When a lifting beam on our pallet robot rises, a gap opens beneath it that fingers could enter. Design a fixed guard that keeps it closed.

The beam is a box open below, with 3 mm walls: 1,050 mm long, 128 mm wide, narrowing over the last 155 mm to 80 mm at each tip. Heights are from the frame it stands over. The beam's lower edge travels from 6 to 66 mm, and to 68 mm at the hard stop. The underside of its roof comes down to 89 mm. In one of the two beams, sensors hang from the roof beside the wall at y = ±450, and come down to 74 mm. Around the beam, a 3 mm deck lies on the frame.

Inside, centred at y = ±215, are post guides with 78 mm flanges, topped by plates of 98 × 116 mm with 10 mm corner radii. The guard must come off over these plates. Cable connectors with 16 mm heads stand at (-30, -45) and (30, 45). The frame has M5 threads at (0, ±508) and (20, 0).

Two per robot; 60 robots a year.

The guard is a long tray with the beam's own plan, standing round it. Its walls take the beam's present outline, 128 × 1,050 mm, so the deck around it stays as it is. The beam's designer is asked to draw the beam in by 3.5 mm all round, to 121 × 1,043 mm, with its sensors and their openings moved in as much; at its present size the beam would land on the walls. The 3.5 mm are 1.5 mm of wall and 2 mm of air, so the two never rub and a finger cannot enter between them.

Its walls are 72 mm high. They still overlap the beam by 6 mm when it is raised and by 4 mm at the hard stop. When it is down, its edge is 4.5 mm above the tray's floor, and its top is at least 20 mm above the walls.

The walls stand outside because of the beam's edge, which comes down to 3 mm above the deck. Inside the beam, with the same 2 mm of air, they would be 5 mm in from its outer face, and a fingertip laid against them could be crushed under that edge. Round the beam, they cover the edge through the whole stroke.

It carries no load, so 1.5 mm aluminium 5052-H32 is enough. The sheet is laser-cut and folded; the eight open seams, four upright at the tips and four along the floor under the slanting walls, are welded and sanded, and the walls' upper edges are deburred, because hands can touch them beside the beam.

Two windows of 102 × 120 mm clear the end plates by 2 mm all round, so the guard lifts off without disturbing the posts. Holes of 19 mm pass the connectors, and three of 6.5 mm take the M5 screws.

The part in build123d (millimetres):

```python
"""Beam guard. Stands on the top frame round a beam, and closes the gap under it through the whole stroke."""

import math
from collections import namedtuple
from build123d import *

SEAM = 0.25
RELIEF = 0.5
BEAM_L = 1050  # the outline that the guard takes; the beam inside it is to be drawn in by 3.5 mm all round
BEAM_W = 128
BEAM_TIP = 80
BEAM_TAPER = 155
POST_Y = 215
POST_WAY = (102, 120)
GUARD_T, GUARD_H, GUARD_SCREWS = 1.5, 72, [(0, -508), (20, 0), (0, 508)]
FEED_X = 30
FEED_Y = 45
FEED_THROUGHS = [(-FEED_X, -FEED_Y), (FEED_X, FEED_Y)]
CUT = Mode.SUBTRACT


def both_sides(half):
    return half + [(-x, y) for x, y in half[::-1]]


def all_round(quarter):
    return both_sides([(x, -y) for x, y in quarter] + quarter[::-1])


def slab(points, thickness, plane=Plane.XY, r=0, mode=Mode.ADD):
    """Extrudes an outline, its corners rounded by r."""
    with BuildSketch(plane) as outline:
        Polygon(*points, align=None)
        if r:
            fillet(outline.vertices(), r)
    extrude(outline.sketch, amount=thickness, dir=plane.z_dir, mode=mode)


def bosses(points, d, height, plane=Plane.XY, mode=Mode.ADD):
    with BuildSketch(plane) as circles:
        with Locations(*points):
            Circle(d / 2)
    extrude(circles.sketch, amount=height, mode=mode)


def holes(points, d, depth, plane=Plane.XY):
    bosses(points, d, depth, plane, CUT)


def around(points, size):
    return [(x - size[0] / 2, x + size[0] / 2, y - size[1] / 2, y + size[1] / 2) for x, y in points]


def windows(boxes, depth, plane=Plane.XY, r=8):
    """Cuts openings, each given as left, right, bottom, top."""
    with BuildSketch(plane) as openings:
        for u0, u1, v0, v1 in boxes:
            with Locations(((u0 + u1) / 2, (v0 + v1) / 2)):
                RectangleRounded(abs(u1 - u0), abs(v1 - v0), r)
    extrude(openings.sketch, amount=depth, mode=CUT)


Side = namedtuple("Side", "start end way inward meets bent")


def folded(t, inside, *facets, r=None, seams=()):
    """Sheet metal from the corners of its outer faces; the metal of the first lies toward the point inside.
    Each facet is a flange on the first earlier one that shares an edge with it; at other shared edges the earlier laps the later.
    seams: pairs of facets that meet in an open corner, to be welded."""
    r = r or t
    loops = [[Vector(p) for p in facet] for facet in facets]
    sides = lambda loop: list(zip(loop, loop[1:] + loop[:1]))
    normal = lambda loop: sum((a.cross(b) for a, b in sides(loop)), Vector()).normalized()
    if normal(loops[0]).dot(Vector(inside) - loops[0][0]) > 0:
        loops[0].reverse()
    bends = []
    for j in range(1, len(loops)):
        i, a, b = next((i, a, b) for i in range(j) for a, b in sides(loops[i]) if a in loops[j] and b in loops[j] and (i, j) not in seams)
        if (a, b) in sides(loops[j]):
            loops[j].reverse()
        bends.append((i, j))
    normals, trimmed = [normal(loop) for loop in loops], {}
    for i, loop in enumerate(loops):
        lines = []
        for a, b in sides(loop):
            inward = normals[i].cross(b - a).normalized()
            j = next((j for j, other in enumerate(loops) if (b, a) in sides(other)), None)
            bent, back = (i, j) in bends or (j, i) in bends, 0
            if j is not None:
                angle = math.radians(normals[i].get_angle(normals[j]))
                seam = t * math.tan(angle / 2) + SEAM if (min(i, j), max(i, j)) in seams else (t * math.sin(angle) + SEAM) * (i > j)
                back = (r + t * (inward.dot(normals[j]) < 0)) * math.tan(angle / 2) if bent else seam
            lines.append(Side(a + inward * back, b + inward * back, (b - a).normalized(), inward, j, bent))
        corners = [[p.end - p.way * RELIEF, q.start + q.way * RELIEF] if p.way.dot(q.way) > 0.95 and p.bent != q.bent
                   else [p.start + p.way * ((q.start - p.start).dot(q.inward) / p.way.dot(q.inward))] for p, q in zip(lines[-1:] + lines, lines)]
        for k, (a, b) in enumerate(sides(corners)):
            trimmed[i, lines[k].meets] = (a[-1] + lines[k].way * RELIEF * lines[k - 1].bent, b[0] - lines[k].way * RELIEF * lines[(k + 1) % len(lines)].bent)
        plane = Plane(lines[0].start, lines[0].way, normals[i])
        slab([tuple(plane.to_local_coords(p))[:2] for p in sum(corners, [])], -t, plane)
    for i, j in bends:
        (a, b), (d, c) = trimmed[i, j], trimmed[j, i]
        way = (b - a).normalized()
        start, end = max(0, (c - a).dot(way)), min((b - a).length, (d - a).dot(way))
        axis = normals[i].cross(normals[j]).normalized()
        with BuildSketch(Plane(a, way, way.cross(normals[i]))) as edge:
            Polygon((start, -t), (end, -t), (end, 0), (start, 0), align=None)
        revolve(edge.sketch, Axis(a + normals[i] * (-r - t if axis.dot(way) > 0 else r), axis), normals[i].get_angle(normals[j]))


def level(points, z):
    return [(x, y, z) for x, y in points]


def upright(a, b, z0, z1):
    return [(*a, z0), (*b, z0), (*b, z1), (*a, z1)]


BEAM_SLANT = math.atan2(BEAM_W - BEAM_TIP, 2 * BEAM_TAPER)


def beam_plan(inset=0):
    """A beam's tip and knee in plan, set in all round."""
    knee = inset * math.tan(BEAM_SLANT / 2)
    return [(BEAM_TIP / 2 - inset * math.tan(math.pi / 4 - BEAM_SLANT / 2), BEAM_L / 2 - inset), (BEAM_W / 2 - inset, BEAM_L / 2 - BEAM_TAPER - knee)]


def beam_box(t, height, inset=0):
    """An open box with the beam's plan."""
    plan = all_round(beam_plan(inset))
    walls = [upright(a, b, height, 0) for a, b in zip(plan, plan[1:] + plan[:1])]
    folded(t, (0, 0, height), level(plan, 0), *[walls[k] for k in (1, 5, 3, 7, 0, 2, 4, 6)], seams=[(i, k) for i in (0, 3, 4) for k in (5, 6, 7, 8)])  # without the welds that fill the seams


with BuildPart() as guard:
    beam_box(GUARD_T, GUARD_H)
    windows(around([(0, -POST_Y), (0, POST_Y)], POST_WAY), GUARD_T)
    holes(FEED_THROUGHS, 19, GUARD_T)
    holes(GUARD_SCREWS, 6.5, GUARD_T)

result = guard.part
```
